- Body of a 100 mm self-centring lathe chuck; z runs forward from its back. A 20 mm bar passes through.
- Flange: 71.99 mm step, 3 mm high; three M8 screws on 84 mm, reaching in 15 mm.
- Scroll: 70 mm outside, 36.015 mm bore, front face at z = 33.5.
- Cover: 71.8 mm disc at z = 3.5 to 6.5; three M3 screws on 29.6 mm.
- Two opposite pinions between the jaws, axes at z = 17: heads 18.95 mm, inner ends 7.95 mm. Each is held by an M5 screw from behind, 41 mm out from the chuck's axis and 9.6 mm beside the pinion's. Its 4 mm plain tip reaches z = 23.5 and lies in a groove of the pinion's head.
- Four numbered jaws, 13.45 mm wide and 40 mm long, with side grooves from z = 35.975 to 42.525 that leave a 7 mm web. Undersides at z = 33.7, with scroll teeth below them down to z = 30.9.
- Each jaw grips with 4 kN, up to 19.5 mm ahead of the body.
- 1,000 a year.

Grey iron GJL-300 casts cheaply, cuts cleanly and slides well on hardened jaws. The casting is turned, milled and ground.

At 46 mm long the body leaves 12.5 mm of iron ahead of the scroll for the jaw slots. Tongues 6.5 mm high stand into each slot and hold the jaw down. Gripping at its tip, a jaw tips with 4 kN × 33.3 mm = 133 N m. With 30 mm guided, that bends the tongue's root to about 90 MPa, against a strength of 300. The slots run right across, so a T-cutter can pass through.

A 36 mm hub inside the cavity carries the scroll. Pinion bores go through the rim at 19 mm and into the hub at 8 mm, so each pinion is held at both ends. They lie at 45° to the slots.

One to four dots number the slots.

The model, in FreeCAD:

```python
"""Chuck body."""

import FreeCAD as App
import Part
from FreeCAD import Vector
from math import radians, tan

THROUGH_HOLE = 22
EDGE = 0.5
CHUCK_D = 100
CHUCK_L = 46
RIM_EDGE = 0.8
RECESS_D = 72
RECESS_DEPTH = 3.5
BOLT_D = 8
BOLT_CIRCLE = 84
BOLT_ANGLES = range(75, 360, 120)
BOLT_TAP, BOLT_DRILL = 18, 22
JAWS, SLOT_W, SLOT_NECK_W, SLOT_FLOOR_Z = 4, 13.5, 8, 30
GUIDE_Z = (36, 42.5)
CAVITY_D, CAVITY_Z, HUB_D, COVER_T = 71, 33.5, 36, 3
COVER_Z = RECESS_DEPTH + COVER_T
PINION_ANGLES, PINION_Z, PINION_BORE, PINION_SINK = (45, 225), 17, 19, 22
DOT_D, DOT_PITCH, SLOT_MARK = 1.8, 2.8, (42, 11)  # one to four dots number each jaw and its slot
TOE_R = 24
PILOT_D = 8
GROOVE_Z = 41
RETAINER_D = 5
RETAINER_Y = 9.6
RETAINER_TAP = 8
RETAINER_DRILL = 25
SCREW_D = 3
SCREW_CIRCLE, SCREW_TAP, SCREW_DRILL = 29.6, 8.5, 10.5
TAP_DRILL = {3: 2.5, 5: 4.2, 6: 5, 8: 6.8}
X, Y, Z = Vector(1, 0, 0), Vector(0, 1, 0), Vector(0, 0, 1)


def turned(point, angle):
    """The point turned about Z."""
    return App.Rotation(Z, angle).multVec(point)


def polar(r, angle):
    return turned(Vector(r, 0, 0), angle)


BOLTS = [polar(BOLT_CIRCLE / 2, angle) for angle in BOLT_ANGLES]
SCREWS = [polar(SCREW_CIRCLE / 2, angle + 60) for angle in BOLT_ANGLES]
RETAINERS = [turned(Vector(GROOVE_Z, -RETAINER_Y, 0), angle) for angle in PINION_ANGLES]


def radial(r, angle, z):
    """A place at radius r whose z points away from the axis."""
    return App.Placement(Vector(), App.Rotation(Z, angle)) * App.Placement(Vector(r, 0, z), App.Rotation(Y, 90))


def half_section(points):
    """The face through (r, z) points, to be revolved about Z."""
    return Part.Face(Part.makePolygon([Vector(r, 0, z) for r, z in [*points, points[0]]]))


def band(d, z0, z1, edge0=0, edge1=0):
    """(r, z) points of one diameter from z0 to z1, with chamfers; a bore's are negative."""
    r, way = d / 2, 1 if z1 > z0 else -1
    points = [(r - edge0, z0), (r, z0 + way * abs(edge0)), (r, z1 - way * abs(edge1)), (r - edge1, z1)]
    return list(dict.fromkeys(points))


def drilled(d, depth):
    """(r, z) points of a blind hole's floor, below z = 0."""
    return [(d / 2, -depth), (0, -depth - d / 2 / tan(radians(59)))]


def tapped(d, tap_depth, drill_depth):
    """The room of a blind tapped hole below z = 0."""
    core = TAP_DRILL[d]
    section = half_section([(0, 0), *band(d, 0, -tap_depth), (core / 2, -tap_depth), *drilled(core, drill_depth)])
    return section.revolve(Vector(), Z, 360)


def dots(number):
    """The places of a row of dots along y."""
    return [Vector(0, (n - (number - 1) / 2) * DOT_PITCH, 0) for n in range(number)]


SLOT_DOTS = [turned(Vector(*SLOT_MARK, 0) + turned(at, 90), n * 360 / JAWS) for n in range(JAWS) for at in dots(n + 1)]

body = half_section([
    *band(CHUCK_D, 0, CHUCK_L, RIM_EDGE, RIM_EDGE),
    *band(THROUGH_HOLE, CHUCK_L, COVER_Z),
    *band(HUB_D, COVER_Z, CAVITY_Z),
    *band(CAVITY_D, CAVITY_Z, COVER_Z),
    *band(RECESS_D, COVER_Z, 0, 0, -EDGE)]).revolve(Vector(), Z, 360)

# Jaw slots
for width, z0, z1 in ((SLOT_W, SLOT_FLOOR_Z, GUIDE_Z[0]), (SLOT_NECK_W, *GUIDE_Z), (SLOT_W, GUIDE_Z[1], CHUCK_L)):
    body = body.cut(Part.makeBox(2 * CHUCK_D, width, z1 - z0, Vector(-CHUCK_D, -width / 2, z0)))
    body = body.cut(Part.makeBox(width, 2 * CHUCK_D, z1 - z0, Vector(-width / 2, -CHUCK_D, z0)))

# Pinion bores with their pilots; the 90 degree countersink runs 1 mm out past the rim
pinion = half_section([
    (0, 1),
    (PINION_SINK / 2 + 1, 1),
    (PINION_BORE / 2, -(PINION_SINK - PINION_BORE) / 2),
    (PINION_BORE / 2, TOE_R - CHUCK_D / 2),
    (PILOT_D / 2, TOE_R - CHUCK_D / 2),
    (PILOT_D / 2, -CHUCK_D / 2),
    (0, -CHUCK_D / 2)]).revolve(Vector(), Z, 360)
for angle in PINION_ANGLES:
    body = body.cut(pinion.transformed(radial(CHUCK_D / 2, angle, PINION_Z).toMatrix()))

# Tapped holes, all drilled upwards
for hole, places, z in (
        (tapped(BOLT_D, BOLT_TAP, BOLT_DRILL), BOLTS, 0),
        (tapped(RETAINER_D, RETAINER_TAP, RETAINER_DRILL), RETAINERS, 0),
        (tapped(SCREW_D, SCREW_TAP, SCREW_DRILL), SCREWS, COVER_Z)):
    for at in places:
        place = App.Placement(at + Vector(0, 0, z), App.Rotation(X, 180))
        body = body.cut(hole.transformed(place.toMatrix()))

for at in SLOT_DOTS:
    body = body.cut(Part.makeCone(0, DOT_D / 2, DOT_D / 2, at + Vector(0, 0, CHUCK_L - DOT_D / 2)))

result = body.removeSplitter()
Part.show(result)
```
